This is the outer tube of a single-use centrifugal filter. It carries a lift-out insert and collects the filtrate under it. Heights are from the tip.
- Drops into 17.2 mm holes made for 15 mL conical tubes.
- The insert's foot sits at 52.5. It is 12.7 across underneath, with a 45 degree chamfer out to 13.8 and two drain notches 1.6 wide. It pushes down with 375 N in the spin.
- Above it the insert widens to 14.2 at height 80.5 and 14.9 at 119, and must slide freely.
- At least 4.5 mL of filtrate fits under the foot, readable from outside.
- The cap has an 18.6 × 2 two-start thread, from 110.7 to 116.3 when closed. Its soft seal, 16.1 to 18.4 across and 4.8 tall, would end at 116.9 if unsqueezed.
- 0 to 40 °C; water, buffers, 70% ethanol.
- 500,000 a year.

The insert's load sets the wall. A 45 degree ledge at 52.5, opening from 12.7 to 14.1, takes the chamfered foot and centres it. Less the notches, 21 mm² carries 375 N: 18 MPa, against a yield near 30 for polypropylene. Below the ledge the wall is 1.7 mm, and 1.2 in the cone; above the ledge it is 0.9 to 1.0, which makes room for the insert with 0.15 mm or more a side.

I injection mould it in clear medical PP, gated in a dimple at the tip, so that melt runs through the thicker lower walls before the thin upper one. The bore widens all the way up and the ledge faces the mouth, so one long core draws out.

The room under the ledge is 5.1 mL, with sunk marks from 0.5 to 5 mL. The barrel tapers from 15.8 above the cone to 16.9 below the thread, 0.3 under the hole. The rim stands at 117.5, which squeezes the seal by 0.6, or 12.5%. A lead-in at the mouth guides the insert and leaves a flat sealing land 0.5 wide.

The part in build123d (millimetres):

```python
"""Tube."""

from build123d import *

TUBE_L, TUBE_D = 117.5, 16.9
CONE_D, CONE_L, CONE_BLEND = 15.8, 22.5, 8
TIP_D, TIP_R, TIP_FLOOR, TIP_BORE = 6.2, 1.6, 1.4, 4.4
DIMPLE_D, DIMPLE_DEPTH = 2.4, 0.3  # sinks the gate's scar
CONE_BORE, CONE_BORE_Z = 12.3, 20
LEDGE_Z, LEDGE_BORE, SEAT_BORE = 52.5, 12.7, 14.1  # the ledge takes all the insert's spin load; its 45 degree slope centres the foot
MOUTH_BORE, MOUTH_LEAD, NECK_D = 15.3, 0.5, 17.3
THREAD_D = 18.6
THREAD_Z = 110.7
THREAD_L = 5
TICK_W, TICK_DEPTH = 0.4, 0.15
TUBE_MARKS = {2: 27.6, 2.5: 31.7, 3: 35.8, 3.5: 39.9, 4: 43.9, 4.5: 47.9, 5: 51.8}
TUBE_ARC, TUBE_GAP = 55, 9
CONE_MARKS, CONE_ARC = {0.5: 13.8, 1: 19.2}, 15  # at the back


def taper_r(z, z0, d0, z1, d1):
    """Radius at height z of a taper from diameter d0 at z0 to d1 at z1."""
    return (d0 + (d1 - d0) * (z - z0) / (z1 - z0)) / 2


def corner(sketch, x, y):
    return sketch.vertices().sort_by_distance((x, y, 0))[0]


def tick(radius, z, start, end):
    """The groove of one mark, between two angles from -Y."""
    with BuildPart() as groove:
        with BuildSketch(Plane.XZ.rotated((0, 0, start - 90))):
            with Locations((radius, z)):
                Rectangle(2 * TICK_DEPTH, TICK_W)
        revolve(axis=Axis.Z, revolution_arc=end - start)
    return groove.part


def tube_room():
    with BuildPart() as room:
        with BuildSketch(Plane.XZ) as half:
            Polygon((0, TIP_FLOOR), (TIP_BORE / 2, TIP_FLOOR), (CONE_BORE / 2, CONE_BORE_Z), (LEDGE_BORE / 2, LEDGE_Z),
                    (SEAT_BORE / 2, LEDGE_Z + (SEAT_BORE - LEDGE_BORE) / 2), (MOUTH_BORE / 2, TUBE_L - 2 * MOUTH_LEAD),
                    (MOUTH_BORE / 2 + MOUTH_LEAD, TUBE_L), (0, TUBE_L), align=None)
            fillet(corner(half, TIP_BORE / 2, TIP_FLOOR), TIP_R / 2)
            fillet(corner(half, CONE_BORE / 2, CONE_BORE_Z), CONE_BLEND)
        revolve(axis=Axis.Z)
    return room.part


flank, thread_top = (THREAD_D - TUBE_D) / 4, THREAD_Z + THREAD_L
cuts = [tube_room()]
for ml, z in TUBE_MARKS.items():
    arcs = [(-TUBE_ARC, TUBE_ARC)] if ml % 1 else [(-TUBE_ARC, -TUBE_GAP), (TUBE_GAP, TUBE_ARC)]
    cuts += [tick(taper_r(z, CONE_L, CONE_D, THREAD_Z, TUBE_D), z, *arc) for arc in arcs]
cuts += [tick(taper_r(z, 0, TIP_D, CONE_L, CONE_D), z, 180 - CONE_ARC, 180 + CONE_ARC) for z in CONE_MARKS.values()]
with BuildPart() as tube:
    with BuildSketch(Plane.XZ) as half:
        Polygon((0, DIMPLE_DEPTH), (DIMPLE_D / 2 - DIMPLE_DEPTH, DIMPLE_DEPTH), (DIMPLE_D / 2, 0), (TIP_D / 2, 0),
                (CONE_D / 2, CONE_L), (TUBE_D / 2, THREAD_Z - flank), (THREAD_D / 2, THREAD_Z), (THREAD_D / 2, thread_top),
                (NECK_D / 2, thread_top + flank), (NECK_D / 2, TUBE_L), (0, TUBE_L), align=None)
        fillet(corner(half, TIP_D / 2, 0), TIP_R)
        fillet(corner(half, CONE_D / 2, CONE_L), CONE_BLEND)
    revolve(axis=Axis.Z)
    add(cuts, mode=Mode.SUBTRACT)

result = tube.part
```
